On the motor shaft of a robot joint, the rotor and a ball bearing's inner ring must stay exactly 6.6 mm apart, face to face. The shaft between them is 25.55 mm in diameter, the inner ring is 27.2 mm outside, and a fixed snap ring with a 30.2 mm opening surrounds the place next to the bearing. The bearing's fixed shield starts at 27.3 mm diameter and lies 0.3 behind the inner ring's face. The piece turns with the shaft at 3,030 rpm and must stand 500 N of axial force when the bearing is pressed on; 1,500 a year are needed.

A plain sleeve does this. Its 25.6 mm bore slides over the shaft with 0.05 of play, and its 27.6 mm outside reaches past the inner ring's 27.2 rim while staying 1.3 clear of the snap ring. That overhang turns 0.3 in front of the bearing's shield, so it does not rub.

The wall is 1 mm. Under 500 N the section of 84 mm² sees 6 MPa, so strength does not choose the steel and free-cutting 11SMnPb30 serves. The sleeve is turned and parted off. Both ends are then ground parallel to 6.6 mm, since a skewed end would tilt the bearing's ring.

CAD program (build123d, mm):

```python
"""Bearing spacer, drawn in its place: heights are measured from the joint's output face."""

from build123d import *

rear_bearing_z = 41.3
yoke_seat_d = 25.5
yoke_web_top = 34.7


def corners(profile):
    """The (radius, z) corners of a profile that is given as (diameter, z) or (diameter, z, chamfer)."""
    points = [Vector(p[0] / 2, p[1]) for p in profile]
    out = []
    for k, (point, given) in enumerate(zip(points, profile)):
        sides = (points[k - 1], points[(k + 1) % len(points)])
        out += [point + (side - point).normalized() * given[2] for side in sides] if len(given) > 2 else [point]
    return [(p.X, p.Y) for p in out]


def half_section(profile):
    with BuildSketch(Plane.XZ) as section:
        Polygon(*corners(profile), align=None)
    return section.sketch


def sleeve(bore, d, bottom, top, *chamfer_size):
    """The profile of a plain ring."""
    return [(x, z, *chamfer_size) for x, z in ((bore, bottom), (d, bottom), (d, top), (bore, top))]


bearing_spacer_profile = sleeve(yoke_seat_d + 0.1, yoke_seat_d + 2.1, yoke_web_top, rear_bearing_z)

with BuildPart() as spacer:
    revolve(half_section(bearing_spacer_profile), Axis.Z)

result = spacer.part
```
